The back disc of a blower wheel drives nine sheet blades and may run at 32,500 rpm when the outlet is blocked. On the shaft's axis it meets a Ø8 shaft with two flats 6.5 mm apart, clamped between a Ø24 spacer and a Ø16 washer; each blade is 0.8 mm thick, follows an arc of 47 mm radius centred 30 mm off the axis, reaches out to 51.5 mm from the axis, and brings three tabs 5 mm wide, 18° apart on that arc, the outermost centred 8° short of the blade's outer end, to be riveted over behind the disc. Fixed vanes stand at 54 mm radius, a fixed wall lies 2.5 mm behind the blades' edges, and the wheel runs in damp air; 30,000 discs a year.

At this speed a disc is loaded mostly by its own weight. With a radius of 52 mm, which covers the blades and leaves 2 mm to the vanes, aluminium sees about 70 MPa at the bore, and perhaps a fifth more with the blades. Alloy 5052-H32 yields at more than twice that and stands damp air; an overspeed test must prove the slots' corners.

Sheet of 0.8 mm leaves 1.7 mm to the wall behind, enough for the riveted tab ends. The 27 slots are 1.05 × 5.25 mm, a quarter of a millimetre over the tabs, so that nine blades can be entered together. The outermost slots end 2.7 mm inside the rim.

The shaft hole repeats the two flats with 0.1 mm of play. They drive the disc together with the clamp's friction.

Rim, hole and slots are cut in one stroke of a compound die, so they run true to each other.

The model, in CadQuery:

```python
"""Impeller disc."""

import cadquery as cq

PLAY = 0.25
WHEEL_R = 52
WHEEL_T = 0.8
BLADES = 9
BLADE_R = 47
BLADE_CENTRE = 30
BLADE_START = 25
TAB_ANGLES = (11, 29, 47)
TAB_W = 5
SHAFT_D = 8
SHAFT_FLATS = 6.5
SHAFT_PLAY = 0.1


def turn(angle):
    return cq.Location((0, 0, 0), (0, 0, 1), angle)


BLADE_PLACES = [
    turn(360 * k / BLADES) * cq.Location((-BLADE_CENTRE, 0, 0)) * turn(BLADE_START)
    for k in range(BLADES)
]


def tab_slots():
    places = [
        place * turn(angle) * cq.Location((BLADE_R, 0, 0))
        for place in BLADE_PLACES
        for angle in TAB_ANGLES
    ]
    return (
        cq.Workplane("XY")
        .pushPoints(places)
        .rect(WHEEL_T + PLAY, TAB_W + PLAY)
        .extrude(WHEEL_T)
    )


def shaft_flats(play=0):
    flats = cq.Workplane("XY").rect(SHAFT_FLATS + play, 2 * SHAFT_D).extrude(WHEEL_T)
    return cq.Workplane("XY").circle((SHAFT_D + play) / 2).extrude(WHEEL_T).intersect(flats)


disc = (
    cq.Workplane("XY")
    .circle(WHEEL_R)
    .extrude(WHEEL_T)
    .cut(tab_slots())
    .cut(shaft_flats(SHAFT_PLAY))
)

result = disc
```
